We need a guard tube that keeps a robot's ten leads away from the greased gears in its waist. It hangs in a fixed housing; measure upward from that housing's underside.

- Housing: 70 mm bore, 29 mm long, with four M6 threads on a 92 mm circle and an O-ring groove 74 to 80 mm across round the bore.
- From 29 to 184 mm, a reducer and its turning gears surround the tube, with a 76 mm bore.
- From 185 to 195 mm, a 70 × 90 × 10 shaft seal in the turret runs on the tube, at up to 85°/s. The tube goes in from below, through the seal.
- A bought bell-mouthed bush for a 62 mm bore, 14 mm deep, goes into each end.

The leads only rub and twist; there is no other load. We build 200 a year.

The two ends fix the diameters: 69.96 mm outside for the housing bore and the seal, 62 mm inside for the bushes. That leaves a wall of 4 mm, ample for a tube that carries only rubbing cables, and 3 mm of air to the turning gears.

I turn it from C45 hollow bar, so little metal is cut from the bore. The seal rubs at only 1.48 rad/s × 35 mm = 52 mm/s, but turning leaves a fine spiral that can carry grease under the lip. So after turning I plunge-grind the seal's band, from 185 to 195 mm, to Ra 0.2 to 0.8 µm, with no feed along the tube.

A flange 108 mm across and 6 mm thick covers the O-ring groove and takes four M6 screws from below. The tube rises 202 mm above the housing's underside. Its last 7 mm taper by 2 mm on the radius, which eases the seal's lip on; the taper begins at 195 mm, so the lip runs on the full diameter.

The model, in build123d:

```python
"""Cable sleeve, upright. z = 0 is the flange's lower face, 6 mm below the housing's underside."""

import functools
import math
from typing import NamedTuple
from build123d import *

PLAY = 0.04
EDGE = 0.5  # lead-in chamfer
DRILL_POINT = 140
CLEARANCE = {3: 3.4, 4: 4.5, 5: 5.5, 6: 6.6, 8: 9, 10: 11, 12: 13.5, 16: 17.5}
COUNTERBORE = {5: 10, 6: 11, 8: 15, 10: 18, 12: 20, 16: 26}
DOWN = (0, 0, -1)


class Holes(NamedTuple):
    """Like holes in one face. way points out of the metal; spots are their mouths."""

    kind: str  # tapped, drilled, reamed, bored, grooved, or faced: the stock over a disc is taken off
    way: tuple
    spots: list
    d: float
    depth: float
    through: bool = False
    head: float = 0  # counterbore or countersink; the width of a groove
    sunk: float = 0  # depth of the counterbore; 0 with a head is a countersink
    pitch: float = 0
    lead: tuple = (EDGE, EDGE)  # width and length of a bore's lead-in
    point: float = DRILL_POINT
    spare: float = 2  # how far the drill goes beyond a reamer


class Turned(NamedTuple):
    """A turned section along Z from start: steps of (diameter, where it ends); grooves of (root diameter, from, to)."""

    outside: list
    inside: list = []
    start: float = 0
    grooves: list = []
    lead: tuple = ()  # one longer lead-in: (whether it is inside, where, its width and length)


def polar(r, angle, at=(0, 0)):
    return at[0] + r * math.cos(math.radians(angle)), at[1] + r * math.sin(math.radians(angle))


def ring(pcd, count, start=0, at=(0, 0)):
    return [polar(pcd / 2, start + k * 360 / count, at) for k in range(count)]


def corners(x, y, at=(0, 0)):
    return [(at[0] + i * x, at[1] + j * y) for i, j in ((1, 1), (-1, 1), (-1, -1), (1, -1))]


def on_z(points, z):
    return [(x, y, z) for x, y in points]


def clear(way, spots, m, depth, sunk=0):
    return Holes("drilled", way, spots, CLEARANCE[m], depth, True, COUNTERBORE[m] if sunk else 0, sunk)


SLEEVE_D, SLEEVE_SCREWS = 70, ring(92, 4, 45)
SLEEVE_LENGTH, SLEEVE_BORE = 208, 62
SLEEVE = Turned([(108, 6), (SLEEVE_D - PLAY, SLEEVE_LENGTH)], [(SLEEVE_BORE, SLEEVE_LENGTH)], lead=(False, SLEEVE_LENGTH, (2, 7)))  # its nose eases the seal's lip on
SLEEVE_HOLES = clear(DOWN, on_z(SLEEVE_SCREWS, 0), 6, SLEEVE.outside[0][1])


def outline(points):
    """A closed outline through (x, y) or (x, y, corner radius)."""
    anticlockwise = sum(a[0] * b[1] - a[1] * b[0] for a, b in zip(points, [*points[1:], points[0]])) > 0
    with BuildSketch() as sketch:
        Polygon(*[p[:2] for p in points][:: 1 if anticlockwise else -1], align=None)
        for x, y, r in (p for p in points if len(p) > 2):
            fillet(sketch.vertices().sort_by_distance((x, y, 0))[0], r)
    return sketch.sketch


@functools.cache
def spun(*points):
    """A solid of revolution about Z through (r, z) or (r, z, corner radius)."""
    with BuildPart() as body:
        revolve(Plane.XZ * outline(points), Axis.Z)
    return body.part


def drill_depth(holes):
    """How far the drill's full diameter goes in a blind hole."""
    return holes.depth + {"tapped": 2 * holes.pitch, "reamed": holes.spare}.get(holes.kind, 0)


def drill_size(holes):
    return {"tapped": round(holes.d - holes.pitch, 1), "reamed": holes.d - 0.2}.get(holes.kind, holes.d)


def point_length(d, point=DRILL_POINT):
    return d / 2 / math.tan(math.radians(point / 2))


def hole_section(holes):
    r, depth = holes.d / 2, holes.depth
    if holes.kind == "faced":
        return (0, depth + 2), (r, depth + 2), (r, 0), (0, 0)
    if holes.kind == "grooved":
        return tuple(corners(holes.head / 2, (depth + 1) / 2, (r, (1 - depth) / 2)))
    if holes.kind in ("bored", "reamed"):
        width, length = holes.lead if holes.kind == "bored" else (0.3, 0.3)
        mouth = [(r + width, 0), (r, -length)]
    elif holes.sunk:
        mouth = [(holes.head / 2, 0), (holes.head / 2, -holes.sunk), (r, -holes.sunk)]
    else:
        mouth = [(holes.head / 2, 0), (r, r - holes.head / 2)] if holes.head else [(r, 0)]
    if holes.through or holes.kind == "bored":
        floor = [(r, -depth - holes.through), (0, -depth - holes.through)]
    else:
        core, end = drill_size(holes) / 2, drill_depth(holes)
        floor = [(r, -depth), *([(core, -depth), (core, -end)] if core < r else []), (0, -end - point_length(2 * core, holes.point))]
    return (0, 1), (mouth[0][0], 1), *mouth, *floor


def mouths(holes, lift=0):
    """A place at each hole, lift above its mouth."""
    return [Plane(Vector(spot) + Vector(holes.way) * lift, z_dir=holes.way).location for spot in holes.spots]


def machine(*groups):
    """Cuts groups of holes, bores and faces into the piece that is being built."""
    add([at * spun(*hole_section(holes)) for holes in groups for at in mouths(holes)], mode=Mode.SUBTRACT)


def contour(steps, start, inside=False, lead=()):
    """(r, z) along one side of a turned section, with every outer corner broken."""
    points, way = [], -1 if inside else 1
    for k, (d, end) in enumerate(steps):
        for z, along, other in ((start, 1, k - 1), (end, -1, k + 1)):
            proud = d and (not 0 <= other < len(steps) or way * (d - steps[other][0]) > 2 * EDGE)
            width, length = lead[2] if lead[:2] == (inside, z) else (EDGE, EDGE)
            points += [(d / 2 - way * width, z), (d / 2, z + along * length)][::along] if proud else [(d / 2, z)]
        start = end
    return points


def turned(section):
    """Revolves a turned section, with its grooves."""
    outside = contour(section.outside, section.start, False, section.lead)
    inside = contour(section.inside or [(0, section.outside[-1][1])], section.start, True, section.lead)
    while inside[1][0] == 0 and len(inside) > 2 and inside[0][1] == section.start and inside[2][0] == 0:
        inside.pop(1)
    revolve(Plane.XZ * outline(outside + inside[::-1]), Axis.Z)
    for root, start, end in section.grooves:
        add(spun((root / 2, start), (root / 2 + 6, start), (root / 2 + 6, end), (root / 2, end)), mode=Mode.SUBTRACT)


with BuildPart() as sleeve:
    turned(SLEEVE)
    machine(SLEEVE_HOLES)

result = sleeve.part
```
